One crank moves the displacers of a cryogenic cold head and turns its gas valve, at 120 rpm in dry helium. Distances run forward from the motor's face.

- Motor: 14 mm shaft reaching 37 mm, with a 5 × 5 × 22 mm key centred at 22 mm; 10.5 N m.
- Main bearings: two 6006, 30 mm bore, from 8 to 34 mm, in a carrier whose front opening is 49 mm wide.
- Yoke: from 39 to 51 mm. A 608 bearing, 8 mm bore and 7 mm wide, rolls in its slot, centred at 45 mm.
- Stroke: 25 mm.
- Valve: a plastic sleeve, 6.94 mm bore and 7.5 mm long, works in the rotor's slot between 53 and 59.5 mm, in line with the roller.
- Loads: 500 N on the roller, reversing; 1.5 N m to turn the valve.
- Continuous running for a year between services.
- Make 300 a year.

A 25 mm stroke needs a throw of 12.5 mm. I make pin and shaft in one piece, so no joint can work loose under the reversing load. It is turned on two centres from 17-4PH bar, bought aged, so no hardening can distort it afterwards.

The pin is worst stressed where its 8 mm seat begins. The roller acts 3.5 mm away, and the valve's 1,500 / 12.5 = 120 N acts 14.25 mm away: (500 × 3.5 + 120 × 14.25) / 50 = 69 MPa, little for this steel.

The web is 4 mm thick, which leaves 1 mm to the yoke. At 37 mm across it carries the pin's whole shoulder. That shoulder just clears the 14 mm bore, so the bore runs right through and the keyway can be broached.

The 30 mm seat is ground for a press fit, with a relief beside the web for the wheel. The web and a circlip hold the main bearings. A clip keeps the roller on, and the tip beyond it takes the sleeve.

CAD program (build123d, mm):

```python
"""Crank. Its z runs forward from the web's front face, 38 mm from the motor's face; CRANK_X and MAIN_X count from the roller's middle, at 45 mm."""

from build123d import *

EDGE = 0.5
SHAFT_D = 14
KEY_W = 5
KEYWAY = 9.3
THROW = 12.5
CRANK_D, CRANK_L, CRANK_X, WEB_T = 37, 34, -7, 4
MAIN_BORE = 30
MAIN_W = 13
MAIN_X = CRANK_X - WEB_T - 2 * MAIN_W
PIN_D = 8
PIN_L = 20.5
PIN_SHOULDER = 10.6
ROLLER_W = 7
CLIP_D = 6
CRANK_CLIP_D = 28.6
CRANK_CLIP_T = 1.5
TIP_D = 7
DRIVE_L = 7.5
MAIN_SEAT = MAIN_BORE + 0.01
CRANK = [(SHAFT_D, -CRANK_L, EDGE), (MAIN_SEAT, -CRANK_L, EDGE), (MAIN_SEAT, -WEB_T), (CRANK_D, -WEB_T), (CRANK_D, 0), (SHAFT_D, 0)]
CRANK_GROOVE, CRANK_RELIEF = (CRANK_CLIP_D, MAIN_X - CRANK_X - CRANK_CLIP_T - 0.1, MAIN_X - CRANK_X), (MAIN_BORE - 0.6, -WEB_T - 1.5, -WEB_T)
ROLLER_Z, PIN_SEAT = -CRANK_X - ROLLER_W / 2, PIN_D + 0.006
CLIP_GROOVE = (CLIP_D, ROLLER_Z + ROLLER_W, ROLLER_Z + ROLLER_W + 0.8)
CRANK_PIN = [(0, 0), (PIN_SHOULDER, 0), (PIN_SHOULDER, ROLLER_Z), (PIN_SEAT, ROLLER_Z), (PIN_SEAT, CLIP_GROOVE[1]),
             (PIN_D - 0.1, CLIP_GROOVE[2]), (PIN_D - 0.1, PIN_L - DRIVE_L), (TIP_D, PIN_L - DRIVE_L), (TIP_D, PIN_L, EDGE), (0, PIN_L)]


def chamfered(outline):
    """The corners of a half section as (radius, z), with its chamfers cut."""
    points, corners = [Vector(p[0] / 2, p[1]) for p in outline], []
    for k, p in enumerate(points):
        sides = (points[k - 1], points[(k + 1) % len(points)])
        corners += [p + (q - p).normalized() * outline[k][2] for q in sides] if len(outline[k]) > 2 else [p]
    return [(p.X, p.Y) for p in corners]


def turned(outline, mode=Mode.ADD):
    revolve(Face(Wire.make_polygon([(r, 0, z) for r, z in chamfered(outline)])), Axis.Z, mode=mode)


def grooved(*grooves, open_to=200):
    for d, low, high in grooves:
        turned([(d, low), (open_to, low), (open_to, high), (d, high)], Mode.SUBTRACT)


DOWN = (Align.CENTER, Align.CENTER, Align.MAX)

with BuildPart() as pin:
    turned(CRANK_PIN)
    grooved(CLIP_GROOVE)
with BuildPart() as crank:
    turned(CRANK)
    grooved(CRANK_GROOVE, CRANK_RELIEF)
    with Locations((-KEYWAY / 2, 0)):
        Box(KEYWAY, KEY_W, CRANK_L, align=DOWN, mode=Mode.SUBTRACT)
    with Locations((THROW, 0)):
        add(pin.part)

result = crank.part
```
